This cross-piece ties together the top of the tree mount on a tapping machine. The machine's frame hangs from it on a screw and slides on two guides.

Datum: the screw's axis and the piece's top face; x to the right, y toward the tree.
- Guides: two vertical 12 mm stainless tubes at x = ±30, held without play and kept at that spacing.
- Feed nut: 14 mm body, 16 mm long, with a 20 mm flange resting on top; carries 56 N.
- A cross bar, with a hoop behind it, lies against the rear face at y = 12.5, with M6 screws at x = ±15, 12.5 mm below the top.
- A saddle plate lies on top, with M6 screws at x = ±44, y = 4, in slots that let it shift 10 mm along y. It pulls toward the tree with up to 470 N.
- The underside, 20 mm below the top, stops the slide.
- A moving channel passes: inner sides at x = ±56, web at y = −19 with nuts 2 mm proud and the ends of their screws 5.2 mm proud.
- Outdoors; 20 a year.

Everything meets in one block, so it is a length of 6061-T6 flat, 22 x 20 mm, sawn to 104 mm. That leaves 4 mm to the channel on each side and puts 8 mm of metal beyond the axes of the saddle screws.

The guide bores and the nut's seat are reamed in one jig, because their spacing decides whether the slide runs freely. The 22 mm depth leaves 6.5 mm behind each guide, enough thread for an M5 set screw. Both set screws push the same way, so the guides shift together and keep their spacing.

The hoop's M6 threads are blind, 14 mm deep. The saddle's go right through the 20 mm height. The saddle pulls along its slots, so friction has to hold 235 N at each screw: tightened to 5 N m, an M6 clamps with about 4.2 kN, which at a friction of 0.15 holds about 620 N.

The model, in FreeCAD:

```python
"""Upper yoke.

The origin is on the screw's axis at half the piece's height, 10 mm below the top face; z points up.
"""

import math
import FreeCAD as App
import Part
from FreeCAD import Vector

PITCH = {3: 0.5, 4: 0.7, 5: 0.8, 6: 1, 8: 1.25, 10: 1.5}
TAP_DRILL = {3: 2.5, 4: 3.3, 5: 4.2, 6: 5, 8: 6.8, 10: 8.5}
DRILL_POINT = 118
BREAK = 0.5  # lead-in chamfer
FEED_Y = 46
GUIDE_D = 12
GUIDE_X = 30
UPPER_YOKE_L = 104
YOKE_H = 20
YOKE_T = 22
YOKE_SCREW_X = 15
NUT_D = 14
BAND_H, BAND_T, BAND_Z = 25, 1.5, (0, 170)
MOUNT_H = BAND_Z[1] + BAND_H
YOKE_Z = (YOKE_H / 2, MOUNT_H - YOKE_H / 2)
BAND_Y = 60
SADDLE_SCREW = (44, 50)
FRONT = Vector(0, -1, 0)
DOWN = Vector(0, 0, -1)


def hole(at, along, d, depth, **more):
    return {"at": Vector(*at), "along": along, "d": d, "depth": depth, **more}


def tapped(at, along, m, length):
    return hole(at, along, TAP_DRILL[m], length + 3 * PITCH[m] + 0.3 * TAP_DRILL[m], tap=m, tap_depth=length)


def tapped_through(at, along, m, wall):
    return tapped(at, along, m, wall + 2 * PITCH[m])


def reamed(at, along, d, wall):
    return hole(at, along, round(d) - 0.25, wall + 0.3 * d + 1.5, ream=d, countersink=round(d + 2 * BREAK, 1))


def drill(piece, holes):
    """Cuts the listed holes in the piece."""
    tools = []
    for h in holes:
        at, along = h["at"], h["along"]
        r = h.get("ream", h["d"]) / 2
        point = r / math.tan(math.radians(DRILL_POINT / 2))
        straight = h["depth"] - point
        tools.append(Part.makeCylinder(r, straight, at, along))
        tools.append(Part.makeCone(r, 0, point, at + along * straight, along))
        if "tap" in h:
            tools.append(Part.makeCylinder(h["tap"] / 2, h["tap_depth"], at, along))
        if "countersink" in h:
            sink = h["countersink"] / 2
            tools.append(Part.makeCone(sink, r, sink - r, at, along))
    for tool in tools:
        piece = piece.cut(tool)
    return piece.removeSplitter()


UPPER_YOKE_BACK = BAND_Y - BAND_T - FEED_Y


def yoke_holes(back, k):
    """Both set screws push the same way, so that the guides keep the spacing of the bores."""
    return [
        *[reamed((side * GUIDE_X, 0, YOKE_H / 2), DOWN, GUIDE_D, YOKE_H) for side in (-1, 1)],
        *[tapped_through((side * GUIDE_X, back, 0), FRONT, 5, back - GUIDE_D / 4) for side in (-1, 1)],
        *[tapped((side * YOKE_SCREW_X, back, BAND_Z[k] + BAND_H / 2 - YOKE_Z[k]), FRONT, 6, 14) for side in (-1, 1)],
    ]


UPPER_YOKE_HOLES = yoke_holes(UPPER_YOKE_BACK, 1) + [reamed((0, 0, YOKE_H / 2), DOWN, NUT_D, YOKE_H)]
UPPER_YOKE_HOLES += [tapped_through((side * SADDLE_SCREW[0], SADDLE_SCREW[1] - FEED_Y, YOKE_H / 2), DOWN, 6, YOKE_H) for side in (-1, 1)]

stock = Part.makeBox(UPPER_YOKE_L, YOKE_T, YOKE_H, Vector(-UPPER_YOKE_L / 2, UPPER_YOKE_BACK - YOKE_T, -YOKE_H / 2))

result = drill(stock, UPPER_YOKE_HOLES)
Part.show(result)
```
